- Sits between a rotating setting screw and a compression spring in a hand-set regulator.
- Datum: the upper end of the spring, which is ground square, 26 mm outside and 17 mm inside.
- Above: the screw ends in a ball tip of 3 mm radius, its centre 3.51 mm over the datum when they touch. A 13 mm collar on the screw has its underside at 4.5 mm.
- Around: a smooth 30 mm bore.
- Load: up to 1,100 N. The screw turns under this load, and friction at the tip should add less than 0.2 N m.
- Travel: 8 mm along the bore. The spring must stay centred and should not be wound up.
- Greased, indoors; 4,000 a year.

The tip turns under 1,100 N on a very small contact, so the button is C45 steel, turned, with its dimple hardened.

The dimple is 6.5 mm wide and ends in a 140° cone. The ball touches that cone on a ring of only 1.0 mm radius. At a friction of 0.12 this costs about 0.14 N m, so the screw turns while the spring stands still. A flat collar bearing would act at several times that radius.

A 16.5 mm pilot reaches 5 mm into the 17 mm spring and centres it. The disc is 29.6 mm in a 30 mm bore, so it stays within 0.2 mm of centre, and it covers the whole end coil. The bore alone would not stop so thin a disc from tilting; the spring's ground end, bearing all round, keeps it square. At 3 mm thick the disc stays 1.5 mm clear of the collar, and the pilot adds metal beneath the dimple. Chamfers ease it into spring and bore.

The part in FreeCAD (millimetres):

```python
"""Spring button."""

from math import radians, tan
import FreeCAD as App
import Part
from FreeCAD import Vector

PILOT_D, PILOT_H = 16.5, 5  # centres the range spring
BUTTON_D, BUTTON_H, DIMPLE_D, DIMPLE_H = 29.6, 3, 6.5, 1.5
POINT_ANGLE = 140  # of a carbide drill


def rod(d, low, high):
    return Part.makeCylinder(d / 2, high - low, Vector(0, 0, low))


def drilled(d, depth):
    """A blind hole down from z = 0 that ends in the drill's point."""
    point = d / 2 / tan(radians(POINT_ANGLE / 2))
    tip = Part.makeCone(0, d / 2, point, Vector(0, 0, -depth - point))
    return rod(d, -depth, 0).fuse(tip)


def rims(piece, *places):
    """The round edges at each (diameter, height)."""
    circles = [e for e in piece.Edges if isinstance(e.Curve, Part.Circle)]
    return [
        e for e in circles for d, z in places
        if abs(e.Curve.Radius - d / 2) + (e.Curve.Center - Vector(0, 0, z)).Length < 0.001
    ]


button = rod(PILOT_D, -PILOT_H, 0).fuse(rod(BUTTON_D, 0, BUTTON_H)).removeSplitter()
button = button.makeChamfer(0.8, rims(button, (PILOT_D, -PILOT_H)))
button = button.makeChamfer(0.4, rims(button, (BUTTON_D, 0), (BUTTON_D, BUTTON_H)))
button = button.cut(drilled(DIMPLE_D, DIMPLE_H).translated(Vector(0, 0, BUTTON_H)))

result = button.removeSplitter()
Part.show(result)
```
